This leg holds the needle of a workshop compass. Datum: hinge axis; x away from the pencil leg, y up; mm.
- Pencil leg: flat head 3.5 thick, with a 3.4 disc on the axis and a 1.8×0.7 recess behind it. Opens 3.8° to 59.5°. Its lead, 123 down, may stray 0.5 sideways.
- Bow spring: 0.8×8 strip, its end at (4.5, 1.2) slotted 3.6 wide, 0.9 deep. Presses 35 N inward, rocks about 14° up to 20° down.
- Setting screw, 3 diameter: pulls 33 N through a loose collar with a ball nose, R2.5, centred at (7, −23.1). Outer end tilts 11° up to 22° down.
- Needle: 1.6, knurled butt 1.7, 18.5 long, tip at (0.4, −122.5), top leaning 10.5° outward, 12 showing, pushed 15 N.
- The pencil's cone must stop near (−2.2, −110).

30,000 yearly; dusty, sweaty hands.

The fork, the swinging screw's passage and the collar's seat all fit in one die casting, so the leg is zinc, brass plated.

Side play decides the fork. The cheeks guide the head over about 7 mm, so 0.5 mm at the lead allows under 0.03 mm of play. No cast slot holds that. It is cast 0.1 mm wider and pressed shut to 3.52 mm, for 0.02 × 123 / 7 = 0.35 mm. The same stroke pushes a 1.6 mm peg into the disc's recess.

The socket touches the disc on two lands, so the bow's push leaves no radial play. The bow's vee gives room for 18° up and 23° down, with a horn above, a ledge below and a 3.5 mm rib in the strip's slot.

The boss is 7 mm thick round a 3.3 mm passage that flares inward for the tilting screw. The needle's hole is drilled at 1.55 mm, and its floor takes the push. A thin heel on the foot block stops the pencil.

The part in CadQuery (millimetres):

```python
"""Needle leg."""

from math import asin, atan2, cos, degrees, hypot, radians, sin, tan
import cadquery as cq

NEEDLE_LEG_ANGLE, PENCIL_LEG_ANGLE = 6.5, -10
WIDEST = 59.5
HORN_STOP = WIDEST + 2  # the horn meets the fork's floor only while the nut is off
DRAFT, EDGE_R, CORNER_R, BEVEL = 2, 0.4, 0.8, 1.3
SHOULDER_W, SHOULDER_TOP, SHOULDER_FOOT = 6.7, -0.6, -4.7
SHANK_W, BOSS_TOP, BOSS_FOOT, RAMP = 4.9, -18.5, -29.9, 2.5
SHANK_T, BOSS_T = 3.5, 7  # thicknesses
DISC_R = 1.7
LEDGE, VEE_ROOT, BOW_ROCK = 0.7, 0.35, (12, 29)  # the vee for each end of the bow: its ledge, the room at its root, its flanks' angles up and down
CHEEK_R, NEEDLE_BOSS_W, FOOT_W, FOOT_BEVEL = 3.8, 6, 3.5, 0.9
NEEDLE_HORN = [(SHOULDER_W, 6.8), (4.4, 6.8), (1.8, 2.3)]
NEEDLE_NOTCH = (4.5, 1.2)
RIB, NOTCH_STEP = 0.65, 0.8  # a rib in the vee enters the bow's slot; the ledge ends short of each face
BLOCK_TOP, BLOCK_FOOT = -99.7, -110.7
BLOCK = [(0, BLOCK_TOP), (0, BLOCK_FOOT), (4.4, BLOCK_FOOT), (6.9, BLOCK_TOP - 1)]
HEEL = [(0.2, BLOCK_TOP - 0.5), (-2.2, BLOCK_FOOT + 0.5), (2, BLOCK_FOOT + 0.5), (2, BLOCK_TOP - 0.5)]
HEAD_T, BLOCK_T, HEEL_T = 8, 4.6, 2.6  # thicknesses
FORK_PLAY = 0.02  # the cheeks are pressed shut on the plated, greased pencil leg and spring back by this: 0.35 each way at the lead
PEG_D, PEG_H, PIT_DEPTH = 1.6, 0.5, 1.2  # the same stroke pushes the floor of a cast pit in the rear cheek into the disc's recess, so the legs cannot part
SOCKET_R, SOCKET_LANDS = 2.1, (25, -60)  # two arcs: the bow seats the disc on both, as in a vee, whatever the castings' scatter
SEAM_W, SEAM_DEPTH = 0.7, 0.15  # a groove in the socket clears the disc's parting line
ROCK_AT = (7, -23.1)  # centre of the collar's nose
PASSAGE_W, THROAT_X, PASSAGE_SWING = 3.3, 5, (-14, 26)
NEEDLE_TIP, NEEDLE_LEAN = (0.4, -122.5), -10.5
NEEDLE_L = 18.5
NEEDLE_HOLE = 1.55
HORN_LEAN, HORN_L = 14, 7.7
PENCIL_EARS = (-3.2, 2.1)
BOW_R = 9.8
BOW_T = 0.8
BOW_END = 1
TOP_ANGLE, BOW_FLAT = 20, 1.2  # a short flat each side of the top arc makes the ring wider than it is high
NOSE_R = 2.5


def polar(length, angle):
    return cq.Vector(length * cos(radians(angle)), length * sin(radians(angle)))


def swung(point, angle):
    """A point of a leg, with the leg turned about the hinge."""
    x, y = point
    return polar(hypot(x, y), degrees(atan2(y, x)) + angle)


def heading(a, b):
    return degrees(atan2((b - a).y, (b - a).x))


def slope(length, angle=DRAFT):
    return length * tan(radians(angle))


SHANK_FOOT, ARM_TOP = BOSS_TOP + RAMP, BOSS_FOOT - RAMP
LEFT_TIP, RIGHT_TIP = swung(PENCIL_EARS, PENCIL_LEG_ANGLE), swung(NEEDLE_NOTCH, NEEDLE_LEG_ANGLE)
BOW_LEAN = heading(LEFT_TIP, RIGHT_TIP)
SIDE_CENTRE = polar(BOW_FLAT, -TOP_ANGLE)
END_ANGLE = degrees(atan2(BOW_END, BOW_R) + asin(((RIGHT_TIP - LEFT_TIP).Length / 2 - SIDE_CENTRE.x) / hypot(BOW_R, BOW_END)))
NEEDLE_TILT = END_ANGLE + BOW_LEAN - NEEDLE_LEG_ANGLE


def drilled(d, depth):
    """A hole from y = 0 up to depth, with the drill's point."""
    profile = [(0, 0), (d / 2, 0), (d / 2, depth), (0, depth + slope(d / 2, 31))]
    return cq.Workplane().polyline(profile).close().revolve(360, (0, 0, 0), (0, 1, 0))


def section(y, x, width, thick, bevel=0):
    """A leg's section at y, from its inner edge at x to its outer edge at x + width, drafted both ways."""
    h = thick / 2
    half = [(x + slope(h), h), (x + width - max(bevel, slope(h)), h)]
    points = [(x, 0), *half, (x + width, 0), *[(u, -v) for u, v in half[::-1]]]
    wire = cq.Wire.makePolygon([cq.Vector(u, y, v) for u, v in points], close=True)
    return wire.fillet2D(EDGE_R, [v for v in wire.Vertices() if abs(v.Z) > h / 2])


def ramp(a, b):
    """Sections that blend from row a into row b."""
    steps = [(t, t * t * (3 - 2 * t)) for t in (0, 0.2, 0.4, 0.6, 0.8, 1)]
    return [section(a[0] + (b[0] - a[0]) * t, *(p + (q - p) * s for p, q in zip(a[1:], b[1:]))) for t, s in steps]


def screw_boss(boss_w, foot_w):
    boss = (0, boss_w, BOSS_T, 0)
    upper = cq.Solid.makeLoft(ramp((SHANK_FOOT, 0, SHANK_W, SHANK_T, 0), (BOSS_TOP, *boss)))
    middle = cq.Solid.extrudeLinear(section(BOSS_TOP, *boss), [], cq.Vector(0, BOSS_FOOT - BOSS_TOP, 0))
    lower = cq.Solid.makeLoft(ramp((BOSS_FOOT, *boss), (ARM_TOP, 0, foot_w, SHANK_T, BEVEL)))
    return cq.Workplane(obj=upper).union(middle).union(lower)


def slab(outline, thick):
    """An outline drafted both ways from the middle plane, with round edges."""
    return (
        cq.Workplane()
        .placeSketch(outline)
        .extrude(thick / 2, taper=DRAFT)
        .faces(">Z")
        .edges()
        .fillet(EDGE_R)
        .mirror("XY", union=True)
    )


def rounded(points):
    return cq.Sketch().polygon([*points, points[0]]).vertices().fillet(CORNER_R)


def notch(at, tilt, step):
    """The room for the bow's right end, which rocks in a vee with a corner on each flank: the horn's hook above, a ledge below."""
    (up, down), reach = BOW_ROCK, 4
    upper, lower = (cq.Vector(*at) + polar(BOW_T / 2 + 0.005, tilt + turn) for turn in (90, -90))
    hook, floor, ledge = upper - polar(VEE_ROOT, tilt + up), lower - polar(VEE_ROOT, tilt - down), lower + polar(LEDGE, tilt - down)
    mouth = [(upper.x + reach, SHOULDER_TOP), upper + polar(reach, tilt + up)]
    vee = (
        cq.Workplane()
        .polyline([hook, floor, ledge, (ledge.x, SHOULDER_TOP), *mouth])
        .close()
        .extrude(HEAD_T, both=True)
    )
    end = (
        cq.Workplane(origin=(0, 0, HEAD_T / 2 - step))
        .polyline([hook, floor, (floor.x, SHOULDER_TOP), *mouth])
        .close()
        .extrude(HEAD_T)
    )
    return vee.union(end).union(end.mirror("XY"))


def ribbed_notch():
    """The needle leg's vee carries both ears of the bow, and has a rib between them."""
    rib = (
        cq.Workplane()
        .box(2 * RIB, 2 * BOW_T, SHANK_T)
        .rotate((0, 0, 0), (0, 0, 1), NEEDLE_TILT + (BOW_ROCK[0] - BOW_ROCK[1]) / 2)
        .translate((*NEEDLE_NOTCH, 0))
    )
    return notch(NEEDLE_NOTCH, NEEDLE_TILT, NOTCH_STEP).cut(rib)


def fork():
    """The slot between the cheeks. Its floor is the hinge socket and, above that, the stop for the other leg's horn."""
    stop, rim = polar(2 * HORN_L, 90 - HORN_STOP + HORN_LEAN), SHOULDER_FOOT - 1
    half = (SHANK_T + FORK_PLAY) / 2
    first, second = (
        cq.Workplane()
        .pushPoints([polar(DISC_R + 0.01 - SOCKET_R, land)])
        .circle(SOCKET_R)
        .extrude(half, both=True)
        for land in SOCKET_LANDS
    )
    slot = (
        cq.Workplane()
        .polyline([(0, 0), stop, (rim, stop.y), (rim, rim), (0, rim)])
        .close()
        .extrude(half, both=True)
    )
    seam = cq.Workplane().cylinder(SEAM_W, DISC_R + SEAM_DEPTH)
    return first.intersect(second).union(slot).union(seam)


def passage():
    """The screw's way through the needle leg: a slot that flares inward from a throat, and the collar's round seat."""
    slots = []
    for x in (-0.5, THROAT_X, NEEDLE_BOSS_W + 0.5):
        low, high = (slope(ROCK_AT[0] - min(x, THROAT_X), angle) for angle in PASSAGE_SWING)
        width = PASSAGE_W + 2 * slope(abs(x - THROAT_X))
        plane = cq.Workplane("YZ", origin=(x, ROCK_AT[1] + (low + high) / 2, 0))
        slots.append(plane.slot2D(high - low + width, width).val())
    seat = cq.Workplane().sphere(NOSE_R + 0.01).translate((*ROCK_AT, 0))
    return cq.Workplane(obj=cq.Solid.makeLoft(slots, True)).union(seat)


head = (
    cq.Sketch()
    .polygon([(0, 0), (0, SHOULDER_FOOT), (SHOULDER_W, SHOULDER_FOOT), *NEEDLE_HORN, (0, 0)])
    .push([(0, SHOULDER_FOOT + CHEEK_R)])
    .circle(CHEEK_R)
    .reset()
    .clean()
    .vertices("not <X")  # all but the point where the cheek runs into the shoulder's foot
    .fillet(CORNER_R)
)

shank = cq.Solid.extrudeLinear(
    section(SHANK_FOOT, 0, SHANK_W, SHANK_T), [], cq.Vector(0, SHOULDER_FOOT + 1 - SHANK_FOOT, 0)
)
arm = cq.Solid.makeLoft(
    [section(ARM_TOP, 0, SHANK_W, SHANK_T, BEVEL), section(BLOCK_TOP - 1.5, 0, FOOT_W, SHANK_T, FOOT_BEVEL)]
)
pit = cq.Solid.makeCone(
    PEG_D / 2,
    PEG_D / 2 + slope(HEAD_T),
    HEAD_T,
    cq.Vector(0, 0, -HEAD_T / 2 + PIT_DEPTH + PEG_H),
    cq.Vector(0, 0, -1),
)
peg = cq.Workplane(origin=(0, 0, -(SHANK_T + FORK_PLAY) / 2)).circle(PEG_D / 2).extrude(PEG_H)
needle = drilled(NEEDLE_HOLE, NEEDLE_L).rotate((0, 0, 0), (0, 0, 1), NEEDLE_LEAN).translate((*NEEDLE_TIP, 0))

result = (
    cq.Workplane(obj=shank)
    .union(screw_boss(NEEDLE_BOSS_W, SHANK_W))
    .union(arm)
    .union(slab(head, HEAD_T))
    .union(slab(rounded(BLOCK), BLOCK_T))
    .union(slab(rounded(HEEL), HEEL_T))
    .cut(ribbed_notch())
    .cut(fork())
    .cut(passage())
    .cut(cq.Workplane(obj=pit))
    .union(peg)
    .cut(needle)
)
```
